- Bridges the two cheeks of a steering tiller's foot, carries an emergency stop button, and stops the tiller both upright and 75° down.
- Datum: the tiller's pivot; x toward the steering axis, z up.
- Cheeks: 8 mm thick, 52 mm apart, with level top edges at z = 19.2 from x = 22 to x = 136.
- Tiller: a 50 mm square tube with 6 mm corner radii, centred on the pivot, its tail 28 mm below it. It tips away from the steering axis.
- Button: for a 22 mm hole, head 40 mm across, body 47 mm deep below the panel.
- Cables drop between the cheeks from x = 100 onward.
- An operator may lean on the grips with 200 N, 650 mm from the pivot.
- Outdoors. 150 a year.

One edge can do both stops. Upright, the tube's front face stands at x = 25. After 75° that same face passes the point 25 mm forward and 25 × tan 37.5° = 19.2 mm up, which is the height of the cheeks' tops. So a flat plate on the cheeks, ending at x = 25, meets the tube with its edge in one position and its lower corner in the other.

Leaning on the grips gives 200 × 650 / 19.2 = 6.8 kN there. The tube is nearly as wide as the gap between the cheeks, so the push goes almost straight into the welds. Upright, the tube's flat bears on 38 × 6 mm of edge, at 30 MPa. Laser-cut 6 mm S355 takes that.

The plate is 68 mm wide, flush with the cheeks, and stops at x = 88, short of the cables. The 22.3 mm button hole at x = 63 keeps the head 18 mm from the upright tube.

The part in build123d (millimetres):

```python
"""Foot plate. Holds the stop button; its edge and that edge's lower corner are the tiller's two stops.

Here x runs from the steering axis toward the tiller's pivot, which lies at x = 168: the brief's x is 168 less this one.
z = 0 is the plate's underside, 19.2 above the pivot.
"""

import math
from build123d import *

COLLAR_D = 52
TILLER_PIVOT = (168, 640)
TILLER_TUBE = (50, 3)
FOOT_T, FOOT_PLATE_T, FOOT_PLATE_X = 8, 6, 80  # the cables enter the foot ahead of its plate
STOP_BUTTON_X = 105


def closed_face(bits):
    """A face from corners in order; each is a point, a bevel's two ends, or an arc's three points."""
    edges = []
    for bit, following in zip(bits, bits[1:] + bits[:1]):
        if len(bit) > 1:
            edges.append(Edge.make_three_point_arc(*bit) if len(bit) == 3 else Edge.make_line(*bit))
        if (bit[-1] - following[0]).length > 1e-5:
            edges.append(Edge.make_line(bit[-1], following[0]))
    return Face(Wire(edges))


def cornered(points, radii):
    bits = []
    for k, (corner, r) in enumerate(zip(points, radii)):
        u, v = (points[k - 1] - corner).normalized(), (points[(k + 1) % len(points)] - corner).normalized()
        half = math.radians(u.get_angle(v)) / 2
        back = r / math.tan(half) if r > 0 else -r
        crown = [corner + (u + v).normalized() * (r / math.sin(half) - r)] if r > 0 else []
        bits.append([corner + u * back, *crown, corner + v * back] if r else [corner])
    return closed_face(bits)


def outline(points):
    """A polygon. A point's third number rounds that corner, or bevels it if it is negative."""
    return cornered([Vector(*p[:2]) for p in points], [p[2] if len(p) > 2 else 0 for p in points])


def rectangle(x0, x1, y0, y1, r=0):
    return outline([(x0, y0, r), (x1, y0, r), (x1, y1, r), (x0, y1, r)])


def holes(d, *spots):
    with Locations(*spots):
        Circle(d / 2, mode=Mode.SUBTRACT)


with BuildPart() as plate:
    with BuildSketch():
        add(rectangle(FOOT_PLATE_X, TILLER_PIVOT[0] - TILLER_TUBE[0] / 2, -COLLAR_D / 2 - FOOT_T, COLLAR_D / 2 + FOOT_T))
        holes(22.3, (STOP_BUTTON_X, 0))
    extrude(amount=FOOT_PLATE_T)

result = plate.part
```
